Where a bellows board is hinged to a fixed partition with thin leather, a solid piece has to fill the space beside the hinge line and give the leather a straight backing. With the board shut, the two faces are 14.7 mm apart at the hinge line and open at 2.5 degrees toward the board's free edge; the piece stays with the partition as the board swings 20 degrees, and folded bellows leave 300 mm of length. Air pressure and a spring pull the board away from the partition with up to 45 N, spread along the leather, in indoor use, and two pieces per instrument make 1,200 a year.

A wedge-shaped strip of mahogany does this with no fitted parts. It is planed to one section, sawn to length and glued to the partition. Its height runs from 14.7 mm at the hinge line to 15.3 mm at the back, so it matches both faces when the board is shut.

The 14 mm width gives a broad glue face on the partition, 280 x 14 mm, which keeps the tall strip from being rolled over by the leather. The length leaves 10 mm at each end before the folded bellows. The face at the hinge line is straight and square-edged, so the leather can be glued flat against it and the board turns about one line.

No holes are needed, and the single section suits cutting many pieces from one length.

The part in CadQuery (millimetres):

```python
"""Hinge batten."""

from math import radians, tan
import cadquery as cq

TILT = 2.5  # a shut board stands further out at its free edge
HINGE_GAP = 14.7
BATTEN_L, BATTEN_W = 280, 14


def gap(y):
    """The room between partition and shut board, at y from the hinge line."""
    return HINGE_GAP - 2 * y * tan(radians(TILT / 2))


def wedge_section(y0, y1):
    return [(y0, -gap(y0) / 2), (y1, -gap(y1) / 2), (y1, gap(y1) / 2), (y0, gap(y0) / 2)]


BATTEN_SECTION = wedge_section(-BATTEN_W, 0)

result = cq.Workplane("YZ").polyline(BATTEN_SECTION).close().extrude(BATTEN_L / 2, both=True)
```
